- One half of a casing that clamps a Petri dish and guides two needles into it. Five a year.
- Datum: dish axis, flange underside z = 0; this half lies at x > 0.5 mm.
- Dish: 55.6 mm across, base at z = 4.6, on a pad 55.5 mm across and 1 mm thick. Filmed lid: 57.9 mm, bare 57.6 at its top, z = 20.4; pushed up with 20 N.
- Needles, 0.4 mm: along x at y = -5, z = 14.6 and y = 5, z = 15.6. Luer sockets: shank 6 mm, 4.5 deep. Seals: rings 4.5 x 2.5 x 3.5 mm.
- Below: pentagonal plate, 46 mm sides; 3 mm dowels at (11, ±19), 2.8 high; M2.5 screws at (28.7, ±20.9); 10.4 mm sponge cushions, pressed in, at (18.4, ±12.9).
- Other half: tongue 5 mm wide at y = 12, to x = 4.5; notch 5.5 mm wide at y = -12, to x = -4.75; 1 mm pins at y = ±30.7, z = 11 and 18.
- A connector 5.4 x 4 x 9.5 mm mounts outside at 72 degrees.
- The culture must be visible.

The needles decide this piece: each must pass a hole drilled in the dish without touching its wall. Each port therefore holds a 60 degree funnel and a 0.8 mm guide ending 0.3 mm off the film. The guide steers the drill first and the needle later, so hole and guide are in line. Round the guide's nose a pocket squeezes the seal to 2.65 mm, or 24%.

Seats with 0.1 mm of play a side centre dish and lid, and a lip of 56.2 mm holds the lid down. The bore between them, 58.4 mm, clears the film. One dowel enters a round hole and the other a slot along the seam, so spacing errors don't jam the halves. A tongue and a notch lead them together.

Two windows, 16.5 x 10.5 mm, and half of a 57 mm mouth show the culture. A cradle outside takes the connector. Printing in resin makes ports, seats and cradle in one piece, standing on the flange.

The model, in FreeCAD:

```python
"""Signal half."""

import math
import FreeCAD as App
import Part
from FreeCAD import Vector

SIDES = 5
STEP = 360 / SIDES
BOND = 0.1  # glue line
LEAD_IN = 0.5
HUB_SIDE = 30
HUB_FACE = HUB_SIDE / 2 / math.tan(math.radians(STEP / 2))
DOWEL_D = 3
DOWEL_CIRCLE = 44
DOWEL_ANGLE = 60
DOWEL_SLOT = 4.2
FIT = 0.1  # play a side where printed pieces locate each other
FLANGE_SIDE, FLANGE_CORNER, FLANGE_THICKNESS = 46, 3, 2.5
FLANGE_FACE = HUB_FACE * FLANGE_SIDE / HUB_SIDE
SCREW_CIRCLE, SCREW_HOLE = 71, 2.9
SCREW_ANGLES = (18, 90, 234, 306)
MODULE_TURN = -18
CASING_D, CASING_HEIGHT, CASING_MOUTH = 64.5, 21.5, 57
CASING_BORE, CASING_LIP, LIP_D, LIP_LEAD_IN = 58.4, 1.1, 56.2, 0.2  # the bore clears the sealing film
DISH_SEAT, LID_SEAT = 2.5, 1.8  # heights of the seats that centre dish and lid
CUSHION_HOLE = 10
CUSHION_CIRCLE = 45
CUSHION_ANGLE = 35
PAD_RELIEF = 0.6
TONGUE_WIDTH, TONGUE_DEPTH, TONGUE_OFFSET, TONGUE_PLAY = 5, 4, 12, 0.25  # each half's floor has a tongue that leads it into the other's notch; the dowels then place the halves
SEAM, SEAM_NOTCH, SEAM_NOTCH_DEPTH = 1, 2, 2
PIN_D = 1
PIN_SEAT = 2.8
PIN_HEIGHTS = (11, 18)
RIM_HOLE_D, RIM_HOLE_CIRCLE, RIM_HOLE_DEPTH, FEATURE_ANGLE = 1, 61, 1.5, 45
WINDOW_WIDTH, WINDOW_SILL = 16.5, 5
SIGNAL_WINDOW = 10.5
PORT_D = 8.6
PORT_OFFSET = 5
SIGNAL_PORT_END = 37
PORT_LEAD_IN, FINE_LEAD_IN = 0.3, 0.15
GUIDE_D, FUNNEL_D, FUNNEL_ANGLE, NOSE_D, NOSE_GAP = 0.8, 2, 60, 2.7, 0.3
SEAL_LENGTH = 3.5
SEAL_SQUEEZE = 0.85
SEAL_POCKET = 5.6
CONNECTOR_HEADING = 72
CONNECTOR_Z = 7
CRADLE_LENGTH = 6
CRADLE_WALL = 1.2
CRADLE_STOP = 0.7
JACK_WIDTH = 5.4
JACK_HEIGHT = 4
JACK_LENGTH = 9.5
DISH_PAD = 1
DISH_D, DISH_HEIGHT, DISH_WALL = 55.6, 15, 0.8
LID_D = 57.6
SIGNAL_LEVELS = (10, 11)
FILM_THICKNESS = 0.15
LUER_SHANK = 6
LUER_SEAT = 4.5
LUER_PLAY = 0.05
DISH_Z = CASING_HEIGHT - CASING_LIP - DISH_HEIGHT - DISH_WALL
CASING_FLOOR = DISH_Z - DISH_PAD - PAD_RELIEF
X, Y, Z = Vector(1, 0, 0), Vector(0, 1, 0), Vector(0, 0, 1)


def polar(radius, angle, z=0):
    return Vector(radius * math.cos(math.radians(angle)), radius * math.sin(math.radians(angle)), z)


SCREW_SPOTS = [polar(SCREW_CIRCLE / 2, a) for a in SCREW_ANGLES]
DOWEL_TURNS = [MODULE_TURN + half + side * DOWEL_ANGLE for half in (0, 180) for side in (-1, 1)]
DOWEL_HOLE = DOWEL_D + 2 * FIT
CUSHION_TURNS = [half + side * CUSHION_ANGLE for half in (0, 180) for side in (-1, 1)]
CUSHIONS = [polar(CUSHION_CIRCLE / 2, turn) for turn in CUSHION_TURNS]
PIN_SPOTS = [(side * (CASING_D + CASING_BORE) / 4, z) for side in (-1, 1) for z in PIN_HEIGHTS]
FILM_D = LID_D + 2 * FILM_THICKNESS
SEAL_FITTED = SEAL_LENGTH - SEAL_SQUEEZE
SIGNAL_PORTS = [(-PORT_OFFSET, SIGNAL_LEVELS[0]), (PORT_OFFSET, SIGNAL_LEVELS[1])]  # offset and level


def turned(*outline):
    """A round piece along z, from the diameters and heights of its outline."""
    points = [Vector(-d / 2, 0, z) for d, z in outline]
    return Part.Face(Part.makePolygon(points + points[:1])).revolve(Vector(), Z, 360)


def placed(piece, spot, direction):
    """Stands a piece on a spot, with its z axis along the direction."""
    piece.Placement = App.Placement(spot, App.Rotation(Z, direction))
    return piece


def countersunk(radius, sink_radius, depth, angle, spot, direction):
    """The room of a countersunk hole that runs from the spot along the direction."""
    sink = (sink_radius - radius) / math.tan(math.radians(angle / 2))
    hole = turned((0, 0), (2 * sink_radius, 0), (2 * radius, sink), (2 * radius, depth), (0, depth))
    return placed(hole, spot, direction)


def pentagon(face, corner, thickness):
    """A pentagonal plate with one side toward -y, face from its centre."""
    radius = face / math.cos(math.radians(STEP / 2))
    points = [polar(radius, 90 + i * STEP) for i in range(SIDES)]
    plate = Part.Face(Part.makePolygon(points + points[:1])).extrude(Vector(0, 0, thickness))
    return plate.makeFillet(corner, [e for e in plate.Edges if e.BoundBox.ZLength > thickness / 2])


def flange():
    plate = pentagon(FLANGE_FACE, FLANGE_CORNER, FLANGE_THICKNESS)
    for spot in SCREW_SPOTS:
        plate = plate.cut(Part.makeCylinder(SCREW_HOLE / 2, FLANGE_THICKNESS + 2, spot - Z))
    return plate.rotated(Vector(), Z, -MODULE_TURN)


def dish_room():
    """From the floor up: the dish's seat, room for the film, the lid's seat, the lip and the mouth."""
    lip, dish, lid = CASING_HEIGHT - CASING_LIP, DISH_D + 2 * FIT, LID_D + 2 * FIT
    return turned((0, CASING_FLOOR), (dish, CASING_FLOOR), (dish, DISH_Z + DISH_SEAT), (CASING_BORE, DISH_Z + DISH_SEAT), (CASING_BORE, lip - LID_SEAT), (lid, lip - LID_SEAT),
                  (lid, lip), (LIP_D + 2 * LIP_LEAD_IN, lip), (LIP_D, lip + LIP_LEAD_IN), (CASING_MOUTH, CASING_HEIGHT), (0, CASING_HEIGHT))


def guide_nose():
    """It stands on the floor of a seal's pocket."""
    length = SEAL_FITTED - NOSE_GAP
    return turned((0, 0), (NOSE_D, 0), (NOSE_D, length - FINE_LEAD_IN), (NOSE_D - 2 * FINE_LEAD_IN, length), (0, length))


def dowel_slot():
    """Through the casing's floor and along its seam, with a lead-in from below."""
    radius, travel = DOWEL_HOLE / 2, DOWEL_SLOT - DOWEL_HOLE
    outline = [(0, 0), (radius + PORT_LEAD_IN, 0), (radius, PORT_LEAD_IN), (radius, DISH_Z), (0, DISH_Z)]
    points = [Vector(x, travel / 2, z) for x, z in outline]
    section = Part.Face(Part.makePolygon(points + points[:1]))
    end = section.revolve(Vector(0, travel / 2, 0), Z, 180)
    flank = section.extrude(Vector(0, -travel, 0))
    return end.multiFuse([flank, end.rotated(Vector(), Z, 180), flank.rotated(Vector(), Z, 180)]).removeSplitter()


def cradle():
    """Two cheeks and a back for the connector."""
    stop = CASING_D / 2 + CRADLE_STOP
    block = Part.makeBox(CRADLE_STOP + CRADLE_WALL + JACK_HEIGHT, CRADLE_LENGTH, JACK_WIDTH + 2 * CRADLE_WALL,
                         Vector(stop - CRADLE_STOP - CRADLE_WALL, -CRADLE_LENGTH / 2, CONNECTOR_Z - JACK_WIDTH / 2 - CRADLE_WALL))
    jack = Part.makeBox(2 * JACK_HEIGHT, JACK_LENGTH, JACK_WIDTH + 2 * BOND,
                        Vector(stop, -JACK_LENGTH / 2, CONNECTOR_Z - JACK_WIDTH / 2 - BOND))
    return block.cut(jack).rotated(Vector(), Z, CONNECTOR_HEADING)


slot, dowels = dowel_slot(), [polar(DOWEL_CIRCLE / 2, turn - MODULE_TURN) for turn in DOWEL_TURNS]

tongue = Part.makeBox(SEAM + TONGUE_DEPTH, TONGUE_WIDTH, CASING_FLOOR,
                      Vector(-SEAM / 2 - TONGUE_DEPTH, -TONGUE_OFFSET - TONGUE_WIDTH / 2, 0))
tip = [e for e in tongue.Edges if e.BoundBox.ZLength > CASING_FLOOR / 2 and e.CenterOfMass.x < -TONGUE_DEPTH]
tongue = tongue.makeChamfer(LEAD_IN, tip)

casing = turned((0, 0), (CASING_D, 0), (CASING_D, CASING_HEIGHT), (0, CASING_HEIGHT))
half = flange().fuse(casing)
for offset, level in SIGNAL_PORTS:
    half = half.fuse(Part.makeCylinder(PORT_D / 2, SIGNAL_PORT_END, Vector(0, offset, DISH_Z + level), X))
half = half.fuse(cradle()).removeSplitter()
half = half.cut(dish_room())

# Through each port: the seal's pocket and nose, the Luer socket's seat, the funnel and the guide
for offset, level in SIGNAL_PORTS:
    # The pocket lies square to the dish's wall, and the needle passes the middle of the nose
    z = DISH_Z + level
    middle = Vector(math.sqrt((FILM_D / 2 + SEAL_FITTED / 2) ** 2 - offset ** 2), offset, z)
    inward = Vector(-middle.x, -middle.y, 0).normalize()
    floor = middle - inward * (SEAL_FITTED / 2)
    half = half.cut(Part.makeCylinder(SEAL_POCKET / 2, SEAL_LENGTH, floor, inward))
    half = half.fuse(placed(guide_nose(), floor, inward))
    half = half.cut(countersunk(LUER_SHANK / 2 + LUER_PLAY, LUER_SHANK / 2 + LUER_PLAY + PORT_LEAD_IN, LUER_SEAT, 90,
                                Vector(SIGNAL_PORT_END, offset, z), -X))
    half = half.cut(countersunk(GUIDE_D / 2, FUNNEL_D / 2, SIGNAL_PORT_END - LUER_SEAT - FILM_D / 2 + DISH_WALL, FUNNEL_ANGLE,
                                Vector(SIGNAL_PORT_END - LUER_SEAT, offset, z), -X))

for spot in CUSHIONS:
    half = half.cut(countersunk(CUSHION_HOLE / 2, CUSHION_HOLE / 2 + LEAD_IN, CASING_FLOOR, 90, spot, Z))
for side in (-1, 1):
    window = Part.makeBox(CASING_D, WINDOW_WIDTH, SIGNAL_WINDOW, Vector(0, -WINDOW_WIDTH / 2, WINDOW_SILL))
    half = half.cut(window.rotated(Vector(), Z, side * FEATURE_ANGLE))
for angle in (-FEATURE_ANGLE, 0, FEATURE_ANGLE):
    half = half.cut(Part.makeCylinder(RIM_HOLE_D / 2, RIM_HOLE_DEPTH, polar(RIM_HOLE_CIRCLE / 2, angle, CASING_HEIGHT), -Z))
half = half.cut(Part.makeBox(SEAM_NOTCH, 2 * CASING_D, 2 * SEAM_NOTCH_DEPTH,
                             Vector(-SEAM_NOTCH / 2, -CASING_D, CASING_HEIGHT - SEAM_NOTCH_DEPTH)))
for spot in dowels:
    if spot.y > 0:
        half = half.cut(countersunk(DOWEL_HOLE / 2, DOWEL_HOLE / 2 + PORT_LEAD_IN, DISH_Z, 90, spot, Z))
    else:
        half = half.cut(slot.translated(spot))

# Only the side beyond the seam stays
half = half.cut(Part.makeBox(CASING_D, 2 * CASING_D, CASING_D, Vector(SEAM / 2 - CASING_D, -CASING_D, -CASING_D / 2)))
for y, z in PIN_SPOTS:
    half = half.cut(countersunk(PIN_D / 2 + FIT, PIN_D / 2 + FIT + FINE_LEAD_IN, PIN_SEAT, 90, Vector(SEAM / 2, y, z), X))
half = half.fuse(tongue)
half = half.cut(Part.makeBox(TONGUE_DEPTH + TONGUE_PLAY, TONGUE_WIDTH + 2 * TONGUE_PLAY, CASING_FLOOR,
                             Vector(SEAM / 2, TONGUE_OFFSET - TONGUE_WIDTH / 2 - TONGUE_PLAY, 0)))

result = half.removeSplitter()
Part.show(result)
```
